Design the body of one RJ45 port (IEC 60603-7) in a panel with ports at 15.4 mm pitch. Datum: port centre at the front face, z rearward.

- Plug opening: 11.9 x 6.8 mm from y -3 up; latch slots 6.3 and 4.06 mm wide; catches 2.4 mm deep.
- Frame opening: y ±8.2, to z 2. Steel plate: z 2 to 3.5, open from y -8.4 to +9.6, flat behind to y -18.3.
- Board: z 17 to 18.6, holes 3.25 mm at x ±5.08, y -5.5; soldered behind.
- Contact carrier, from the rear: 11.9 x 12 mm, y -3 to 9, z 11.2 to 16.8; side barbs 2.6 mm wide at y 0.5, 0.5 mm proud, ending at z 15.9.
- Eight springs at 1.02 mm pitch, from z 2.2, up to y 7.9.
- Terminal rows behind the board at y ±15 take 150 N blows; their joints stand 1.6 mm in front of it.

Plug push 40 N, cord pull 50 N. We need 600,000 a year.

Three forces pass through this body, so each gets a direct path. A pull goes from the two catches to shoulders on the plate's back. A push meets stops at z 8.8, 6.4 mm behind the catches, and goes on into the board. Blows go down two fins, 1.6 mm thick at the board, that reach y ±18 and stand on the plate. Notches 2.8 mm wide and 2.2 mm deep bridge the solder joints.

I mould it in PA6 V0, since its pegs reach the soldered side. These are half round, so they can bend inward. A barb needs 0.33 mm over 6.9 mm of length, about 2% strain.

The nose is 15.2 mm wide, 0.2 mm from its neighbour. Seven dividers, 0.46 mm thick, part the springs' knees and stop a plug that is upside down. The core forms bore, dividers and catches from the rear. Slides form the pegs, the windows for the carrier's barbs and the side pockets. On each side, two pockets keep the walls even; the third thins the wall so it can spring over the barb.

CAD program (FreeCAD, mm):

```python
"""Jack housing. Its nose stands flush in the bezel; shoulders and fins bear on the back of the plate; roof, heel and fins carry the board."""

from math import radians, tan
import FreeCAD as App
import Part
from FreeCAD import Vector

DRAFT, SHUT_OFF = 0.5, 3  # degrees; the second where a mould's steel slides onto steel
SLOPE = tan(radians(DRAFT))
PLAY, CUT_PLAY = 0.2, 0.3  # beside a moulded face, beside a cut one
ROOT_R = 0.5  # inside corners of the mouldings
SIDES = (-1, 1)
SHEET = 1.5
BEZEL_T = 2
MOUTH_W, MOUTH_H, MOUTH_Y, LEAD_IN = 11.9, 6.8, -3, 0.3
LATCH_W, TAB_W, LATCH_STEP, CATCH, PLUG_STOP, NOSE_ROOM = 6.3, 4.06, 1.9, 2.4, 8.8, 2.4
WAYS, WAY_PITCH = 8, 1.02
JACK_W, NOSE_H, ARCH_W, ARCH_H = 15.2, 16, 8.6, 1.2
JACK_TOP, JACK_BOTTOM, JACK_DEPTH, CHIN_DEPTH, HEEL_Y = 10.8, -9.5, 17, 12, -7.8
LINTEL, BROW, SILL_Y, ROOF_Y, HAUNCH, DIVIDER_Y, DIVIDER_L = 1.8, 1.2, 1, 8.4, 1.6, 4.2, 2.6
FIN_X, FIN_Y, FIN_T, NOTCH_W, NOTCH_H = 3.8, 18, 1.6, 2.8, 2.2
POCKETS = [(-5.7, 2.6, 1.8, 8.7, 2.9), (7.2, 3.8, 4.7, 5, 2), (0.75, 8.5, 11, 7, 0.5)]  # in each side: y, width, z, length, depth
PEG_X = 5.08
PEG_Y = -5.5
PEG_D = 3.1
PEG_BARB = 0.4
PEG_TIP = 1.5
INSERT_H = 12
FIT = 0.1
COMB_W = 0.56
RAMP = 0.5
TOOTH_TIP = 0.24
BARB_Y = 0.5
BARB_Z = 4.7
BARB_L = 1.8
BARB_W = 2.6
ROW_Y = 15
BOARD_T = 1.6
SHOULDER_Z = BEZEL_T + SHEET
INSERT_Y, INSERT_Z = MOUTH_Y + INSERT_H / 2, PLUG_STOP + NOSE_ROOM
INSERT_DEPTH = JACK_DEPTH - INSERT_Z


def row(count, pitch):
    """Evenly spaced places about 0, from +x to -x."""
    return [((count - 1) / 2 - k) * pitch for k in range(count)]


def mirrored(half):
    """An outline, anticlockwise, from its right half."""
    return half + [(-x, y) for x, y in reversed(half)]


def prism(points, path):
    """A solid swept from a polygon along a vector."""
    return Part.Face(Part.makePolygon(points + points[:1])).extrude(path)


def across(outline):
    """A solid as wide as the jack, from its outline in y and z."""
    return prism([Vector(-JACK_W / 2, y, z) for y, z in outline], Vector(JACK_W, 0, 0))


def drafted_block(width, length, height, draft=DRAFT):
    """A block about the z axis, widest at z = 0; a negative height points it down."""
    x, y, h = width / 2, length / 2, abs(height)
    shrink = h * tan(radians(draft))
    block = Part.makeWedge(-x, 0, -y, shrink - y, shrink - x, x, h, y, y - shrink, x - shrink)
    return block.rotated(Vector(0, 0, 0), Vector(1, 0, 0), 90 if height > 0 else -90)


def drafted_room(width, low, high, narrow_z, wide_z):
    """A room between two heights y, sized at its narrow end and drawn from its wide one."""
    growth = 2 * abs(wide_z - narrow_z) * SLOPE
    room = drafted_block(width + growth, high - low + growth, narrow_z - wide_z)
    return room.translated(Vector(0, (low + high) / 2, wide_z))


def plug_room():
    """The room for the plug's body, from the mouth to the stops."""
    return drafted_room(MOUTH_W, MOUTH_Y, MOUTH_Y + MOUTH_H, PLUG_STOP, 0)


def insert_room():
    """The room for the insert, with round corners that widen rearward."""
    growth = INSERT_DEPTH * SLOPE
    x, y = (MOUTH_W + FIT) / 2 - ROOT_R, (INSERT_H + FIT) / 2 - ROOT_R  # centres of the corners
    ends = [(ROOT_R, 0), (ROOT_R + growth, INSERT_DEPTH)]
    broad = prism([Vector(u, -y, z) for u, z in mirrored([(x + r, z) for r, z in ends])], Vector(0, 2 * y, 0))
    tall = prism([Vector(-x, v, z) for v, z in mirrored([(y + r, z) for r, z in ends])], Vector(2 * x, 0, 0))
    corners = []
    for k, (u, v) in enumerate([(x, y), (-x, y), (-x, -y), (x, -y)]):
        centre, up = Vector(u, v, 0), Vector(0, 0, 1)
        corner = Part.makeCone(ROOT_R, ROOT_R + growth, INSERT_DEPTH, centre, up, 90)
        corners.append(corner.rotated(centre, up, 90 * k))
    room = broad.fuse([tall] + corners).removeSplitter()
    return room.translated(Vector(0, INSERT_Y, INSERT_Z))


def jack_bore():
    """The rooms for insert, springs and latch, which open rearward"""
    latch_y = MOUTH_Y - 2 * LATCH_STEP
    arch = drafted_room(ARCH_W, SILL_Y, ROOF_Y, LINTEL, JACK_DEPTH)
    front_top = max(arch.Edges, key=lambda e: e.CenterOfMass.y - e.CenterOfMass.z)
    arch = arch.makeChamfer(HAUNCH, [front_top])
    latch = drafted_room(LATCH_W, latch_y, DIVIDER_Y, LINTEL, JACK_DEPTH)
    bore = arch.fuse(latch).fuse(insert_room()).removeSplitter()

    # dividers part the springs' knees, and stop a plug that is upside down
    half = (WAY_PITCH - COMB_W) / 2
    outline = mirrored([(half, 0), (half, DIVIDER_L - RAMP), (TOOTH_TIP / 2, DIVIDER_L)])
    divider = prism([Vector(x, DIVIDER_Y, LINTEL + z) for x, z in outline], Vector(0, ROOF_Y, 0))
    for x in row(WAYS - 1, WAY_PITCH):
        bore = bore.cut(divider.translated(Vector(x, 0, 0)))

    for side in SIDES:  # catches for the latch
        corner = Vector(side * TAB_W - TAB_W / 2, latch_y - LATCH_STEP, 0)
        bore = bore.cut(Part.makeBox(TAB_W, 2 * LATCH_STEP, CATCH, corner))
    return bore.removeSplitter()


def fin_notches():
    """Where the fins bridge the terminals' solder joints"""
    notch = drafted_block(JACK_W, NOTCH_W, -NOTCH_H, SHUT_OFF)
    return Part.makeCompound([notch.translated(Vector(0, side * ROW_Y, JACK_DEPTH)) for side in SIDES])


def jack_peg():
    """The right-hand snap peg: half round, so that it can bend inward in its hole"""
    neck, radius = JACK_DEPTH + BOARD_T - CHIN_DEPTH + CUT_PLAY, PEG_D / 2
    foot = Vector(PEG_X, PEG_Y, CHIN_DEPTH)
    tip_foot = foot + Vector(PEG_BARB, 0, neck)
    tip = Part.makeCone(radius, radius - 1.5 * PEG_BARB, PEG_TIP, tip_foot)
    tip = tip.rotated(tip_foot, Vector(0, 0, 1), 180)  # the seam goes to the side that is cut away
    outer_half = Part.makeBox(PEG_D, 2 * PEG_D, 4 * neck, foot - Vector(0, PEG_D, 2 * neck))
    outer_half = outer_half.rotated(foot, Vector(0, 1, 0), 2 * DRAFT)
    return Part.makeCylinder(radius, neck, foot).fuse(tip).common(outer_half)


def flank_box(side, y, width, z, length, depth):
    """A box sunk into one side of the jack, centred on y and rising from z."""
    flank = side * JACK_W / 2
    return Part.makeBox(depth, width, length, Vector(min(flank, flank - side * depth), y - width / 2, z))


rooms, peg = [plug_room(), jack_bore(), fin_notches()], jack_peg()
nose, flare = NOSE_H / 2, (JACK_DEPTH - SHOULDER_Z) * SLOPE
jack = across([
    (SHOULDER_Z * SLOPE - nose, 0), (nose - BEZEL_T * SLOPE, 0), (nose, BEZEL_T), (nose + BROW, SHOULDER_Z),
    (JACK_TOP, SHOULDER_Z), (JACK_TOP + flare, JACK_DEPTH), (JACK_BOTTOM - flare, JACK_DEPTH),
    (JACK_BOTTOM, SHOULDER_Z), (-nose, SHOULDER_Z),
])
peg_room = across([  # room for the pegs
    (HEEL_Y, CHIN_DEPTH), (MOUTH_Y, CHIN_DEPTH), (MOUTH_Y + flare, JACK_DEPTH), (HEEL_Y - flare, JACK_DEPTH),
])
jack = jack.cut(peg_room)

# fins stand under the terminal blocks and take the tool's blow
fin_root = -JACK_BOTTOM - PLAY
fin = drafted_block(FIN_T, FIN_Y - fin_root, SHOULDER_Z - JACK_DEPTH)
fins = [
    fin.translated(Vector(x * FIN_X, y * (FIN_Y + fin_root) / 2, JACK_DEPTH))
    for x in SIDES
    for y in SIDES
]
jack = jack.fuse(fins)
for room in rooms:
    jack = jack.cut(room)

# steps of the mouth
for width, low, high in [
    (ARCH_W, 0, MOUTH_H + ARCH_H),
    (LATCH_W, -LATCH_STEP, LATCH_STEP),
    (TAB_W, -2 * LATCH_STEP, 2 * LATCH_STEP),
]:
    step = Part.makeBox(width, high - low, LINTEL, Vector(-width / 2, MOUTH_Y + low, 0))
    jack = jack.cut(step)
jack = jack.removeSplitter()
front = min(jack.Faces, key=lambda f: f.BoundBox.ZMax)
mouth = min(front.Wires, key=lambda w: w.BoundBox.DiagonalLength)
jack = jack.makeChamfer(LEAD_IN, mouth.Edges)

for side in SIDES:
    for y, width, z, length, depth in POCKETS:  # two keep the walls even; the last lets the wall spring over the barb
        pocket = flank_box(side, y, width, z, length, depth)
        pocket = pocket.makeFillet(ROOT_R, [e for e in pocket.Edges if e.BoundBox.XLength > depth / 2])
        jack = jack.cut(pocket)
    window = flank_box(  # window for the insert's barb
        side,
        BARB_Y,
        BARB_W + 2 * PLAY,
        INSERT_Z + BARB_Z - BARB_L - PLAY,
        BARB_L + 2 * PLAY,
        (JACK_W - MOUTH_W) / 2,
    )
    jack = jack.cut(window)
jack = jack.fuse([peg, peg.mirror(Vector(0, 0, 0), Vector(1, 0, 0))]).removeSplitter()

result = jack
Part.show(result)
```
